Tyre for the driven wheels of a 1.5 kg floor-cleaning robot. Radii are from the wheel's axis.

- Wheel rim: radius 26 mm, 14 mm wide, with six evenly spaced keys, 2 mm wide and 0.8 mm high.
- Rolling diameter: about 60 mm.
- The wheel arch has an inside radius of 31.9 mm.
- Each tyre carries 6 N and passes on 0.11 N m, 0.25 N m at most.
- It must grip wood, tiles and short rugs, and pull itself over edges 8 mm high.
- It stays on without adhesive, and leaves no rattle on hard floors.
- Quantity: 200,000 a year.

Grip decides the material: soft natural rubber, pressed in a mould.

To hold without adhesive, the bore has a radius of 25.35 mm and is stretched 2.6% onto the rim. Six grooves take the keys, so torque does not depend on friction alone. Over the keys 1.7 mm of rubber remains, and elsewhere 3.15 mm.

The tread has lugs 1.5 mm high to catch a rug's edge. A single row would drum on tiles, so there are two rows of 24, offset by half a pitch. A new lug then meets the floor every 7.5°. The mould parts between the rows, so each half releases its own lugs.

As moulded, the tyre is 60 mm across. Stretching brings its radius to √(30² + 26² - 25.35²) = 30.55 mm, which leaves 1.35 mm to the arch.

CAD program (CadQuery, mm):

```python
"""Tyre as moulded, before it is stretched onto its wheel. Two staggered rows of lugs; one lug points along y. Origin on the wheel's axis (z), 26.5 from the tyre's middle."""

import cadquery as cq

SIDES = (1, -1)
WHEEL_R = 30
WHEEL_W = 14
TRACK = 190
RIM_R, LUGS, LUG_H = 26, 24, 1.5
GEARBOX_X = 68.5
WHEEL_Z = TRACK / 2 - GEARBOX_X  # the tyre's middle, along the wheel's axis


def middle():
    return cq.Workplane("XY", origin=(0, 0, WHEEL_Z))


def half(way):
    depth = way * WHEEL_W / 2
    return (
        middle()
        .polarArray(WHEEL_R - 1, (1 - way) * 90 / LUGS, 360, LUGS)
        .rect(3, 4.6)
        .extrude(depth)
        .intersect(middle().circle(WHEEL_R).extrude(depth))
        .union(middle().circle(WHEEL_R - LUG_H).extrude(depth))
    )


upper, lower = [half(way) for way in SIDES]

bore = (
    middle()
    .cylinder(WHEEL_W, RIM_R - 0.65)
    .union(middle().polarArray(RIM_R, 0, 360, 6).box(1.6, 2, WHEEL_W))
)

# the two rows keep their own lug faces where they meet
tyre = upper.union(lower, clean=False).cut(bore, clean=False)

result = tyre
```
